This cover closes the upper front of a self-driving base, 200 a year, and is pulled off by hand for service. Measured from the floor and the base's middle, it spans the height from a scanner's slot, which ends at 226 mm, to the cabinet at 382 mm, and passes round a shelf edge of 332 mm radius at 238 mm, where a glued-in rib will hold it. Its sides slip under two side covers whose inner faces lie 247 mm from the centre line at mid-height and whose front edges bow from 230 mm ahead of the middle to 199 mm at the top. Along the slot the side covers are sunk by 5 mm: their inner faces slope in from 247 mm at a height of 234 mm to 242 mm at 227 mm. It meets knocks from knees and trolleys, and may stand out to 360 mm.

A curved shell about half a metre wide, at 200 a year, suits thermoforming over a single form. I use 5 mm ABS sheet, which draws down to a wall of about 3 mm.

The nose stands at 348 mm, so its inner face clears the shelf edge by 13 mm and leaves room for the rib. The wall is upright from 238 to 270 mm and then tucks in to 338 mm at the top. Below 238 mm it turns in by 5 mm toward the slot, which stiffens the free edge and hides its cut.

At each side a blended corner leads into a flange that runs back under the side cover to 191 mm ahead of the middle. The flange is 39 mm long at mid-height and 8 mm at the top, so the bowed seam never shows a gap behind it. It flares by 3° to leave the form, and its free edge still runs about 1.3 mm clear of the side cover at mid-height. Near the slot, where both turn in, only about 0.5 mm is left. That is too little: the outer face doesn't touch the form, and where the wall stays half a millimetre thicker the flange would rub. Before the form is made, `ease` must go from 0 to 1, which sets the flanges further in and leaves about 1.4 mm there.

The part in CadQuery (millimetres):

```python
"""Front skin."""

import math
import cadquery as cq

CABINET_ARC = 32.5
SKIN_T, SKIN_GAP = 3, 3.3
TUCK_X, TUCK_DRAFT, SEAM_BLEND = -191, 3, 5  # the end skins run on under the side skins
SKIN_Z, WAIST_Z = (50, 380), (120, 270)
PLAN_BOTTOM, PLAN_WAIST, PLAN_TOP = (340, 332, 214, 239), (348, 340, 230, 250), (338, 337, 199, 239)
SLOT_Z = (192, 226)
LIP_H = 12
SLOT_SINK = 5


def polar(r, degrees):
    return r * math.cos(math.radians(degrees)), r * math.sin(math.radians(degrees))


UP = (0, 0, 1)


def plan_at(z):
    """The skins stand upright at the waist and tuck in above and below it."""
    k = z > WAIST_Z[0]
    share = max((z - WAIST_Z[k]) / (SKIN_Z[k] - WAIST_Z[k]), 0) ** 2
    return [a + (b - a) * share for a, b in zip(PLAN_WAIST, (PLAN_BOTTOM, PLAN_TOP)[k])]


def end_curve(z, inset=0, beyond=0):
    """The front skin's plan at height z, from the near seam round the nose to the far one."""
    nose, corner, seam, half = plan_at(z)
    edge = half - SKIN_T - SKIN_GAP
    side = [polar((3 * nose + corner) / 4, CABINET_ARC / 2), polar(corner, CABINET_ARC), (seam, edge)]
    curve = cq.Edge.makeSpline(
        [cq.Vector(-x, y, z) for x, y in [*((x, -y) for x, y in side[::-1]), (nose, 0), *side]]
    )
    points = [
        curve.positionAt(k / 12) + curve.tangentAt(k / 12).cross(cq.Vector(UP)) * inset for k in range(13)
    ]
    for k, end in ((0, 0), (-1, 1)):
        way = curve.tangentAt(end)
        points[k] += way * ((math.copysign(edge + beyond, points[k].y) - points[k].y) / way.y)
    return points


def tucked(p, x):
    """Where the flange from the seam at p reaches x."""
    return cq.Vector(x, p.y + math.copysign((x - p.x) * math.tan(math.radians(TUCK_DRAFT)), p.y), p.z)


def wall_inset(z, sink):
    """How far the inner face lies in at height z, where the skin may lean."""
    slope = 2 * math.sqrt(sink * SLOT_SINK) / LIP_H + abs(plan_at(z + 0.01)[3] - plan_at(z - 0.01)[3]) / 0.02
    return sink + SKIN_T * math.hypot(1, round(slope, 3))


def plan_spline(points):
    return cq.Edge.makeSpline(points, parameters=[k / 12 for k in range(13)])


def skin_line(points, x, blend):
    """The edges along a plan's points, blended into a flange at each seam that runs back to x."""
    ends = [tucked(points[k], x) for k in (0, -1)]
    curve = plan_spline(points)
    share = blend / curve.Length()
    curve = curve.trim(curve.paramAt(share), curve.paramAt(1 - share))
    edges = [curve]
    for k, end in enumerate(ends):
        start = tucked(points[-k], points[-k].x + blend)
        edges += [
            cq.Edge.makeBezier([curve.positionAt(k), points[-k], start]),
            cq.Edge.makeLine(start, end),
        ]
    return edges, ends


def end_section(z, sink, ease):
    inset = wall_inset(z, sink)
    outer, outer_ends = skin_line(end_curve(z, sink, -sink - ease), TUCK_X, SEAM_BLEND + 1)
    inner, inner_ends = skin_line(end_curve(z, inset, -inset - ease), TUCK_X, SEAM_BLEND)
    return cq.Wire.assembleEdges([*outer, *inner, *map(cq.Edge.makeLine, outer_ends, inner_ends)])


def steps(z0, z1):
    return [(z0 + (z1 - z0) * k / 3, 0) for k in range(4)]


UPPER_TUCK = steps(WAIST_Z[1], SKIN_Z[1])
LOWER_LIP = [(SLOT_Z[0] - LIP_H * (1 - k / 2), SLOT_SINK * k * k / 4) for k in range(3)]
UPPER_LIP = [(sum(SLOT_Z) - z, sink) for z, sink in LOWER_LIP[::-1]]
FRONT_COURSES = [UPPER_LIP, [UPPER_LIP[-1], UPPER_TUCK[0]], UPPER_TUCK]

courses = FRONT_COURSES
ease = 0

skin = cq.Workplane("XY")
for rows in courses:
    skin = skin.union(cq.Workplane(obj=cq.Solid.makeLoft([end_section(*row, ease) for row in rows])))

result = skin
```
